Between the corner covers of a carrying robot, each long side needs a light cover over its wiring, and it must come off quickly for service. Take sizes from the robot's middle and the floor: the corner covers end 402 mm ahead and behind, with an outer surface at 597.5 mm at a height of 210 mm, leaning in 1.5° up to 325 mm, then at 45° to a flat top at 375 mm. A steel ring at 372 mm has M5 threads 521 mm out, 381 mm ahead and behind. Steel stays with fastener pads stand inside the lower edge 220 mm ahead and behind, a wiring duct reaches out to 555 mm, and the lift's rim is at 482.5 mm. The yearly need is 200.

The piece is a long bent shell with no load but knocks and its own weight. ABS sheet, vacuum-formed to 3 mm, gives the shape from a cheap mould, and the 1.5° lean is also the draft that frees it. It is then trimmed, drilled and painted.

It is 800 mm long, so a 2 mm seam stays at each end. The top reaches in to 497 mm, which keeps 14.5 mm from the lift's rim. The two long creases stiffen the shell, and their 7 mm outside radius keeps the sheet from thinning at a sharp edge.

Only two M5 screws hold it, at the ends of the top where a driver reaches them from above. The lower edge is held by the pads on the stays, so no screw shows on the side.

CAD program (CadQuery, mm):

```python
"""Side cover."""

import math
import cadquery as cq

CLEAR = {3: 3.4, 4: 4.5, 5: 5.5, 6: 6.6, 8: 9, 10: 11, 12: 13.5}  # clearance holes
BODY_W = 1195
SEAM_Y, SEAM = 401, 2
SHELL = 3
COVER_Z, CREASE_Z, TOP_Z, CREASE_R = 210, 325, 375, 7
COVER_DRAFT = 1.5
COVER_IN_X = 497
COVER_SCREW_X, SEAM_SCREW = 521, 20
PAIR = (1, -1)
COVER_SCREWS = [(COVER_SCREW_X, s * (SEAM_Y - SEAM_SCREW)) for s in PAIR]


def cover_body(inset=0):
    """The side cover as one solid; with inset, the room under it."""
    crease = CREASE_Z - inset * math.tan(math.radians((45 - COVER_DRAFT) / 2))
    top = TOP_Z - inset
    foot_x = BODY_W / 2 - inset
    crease_x = foot_x - (crease - COVER_Z) * math.tan(math.radians(COVER_DRAFT))
    top_x = crease_x - (top - crease)
    return (
        cq.Workplane("XZ")
        .polyline([(COVER_IN_X, COVER_Z), (foot_x, COVER_Z), (crease_x, crease), (top_x, top), (COVER_IN_X, top)])
        .close()
        .extrude(SEAM_Y - SEAM / 2, both=True)
        .edges("|Y")
        .filter(lambda e: e.Center().x > COVER_IN_X + 1 and e.Center().z > crease - 1)
        .fillet(CREASE_R - inset)
    )


result = (
    cover_body()
    .cut(cover_body(SHELL))
    .faces(">Z")
    .workplane(origin=(0, 0, TOP_Z))
    .pushPoints(COVER_SCREWS)
    .hole(CLEAR[5], 2 * SHELL)
)
```
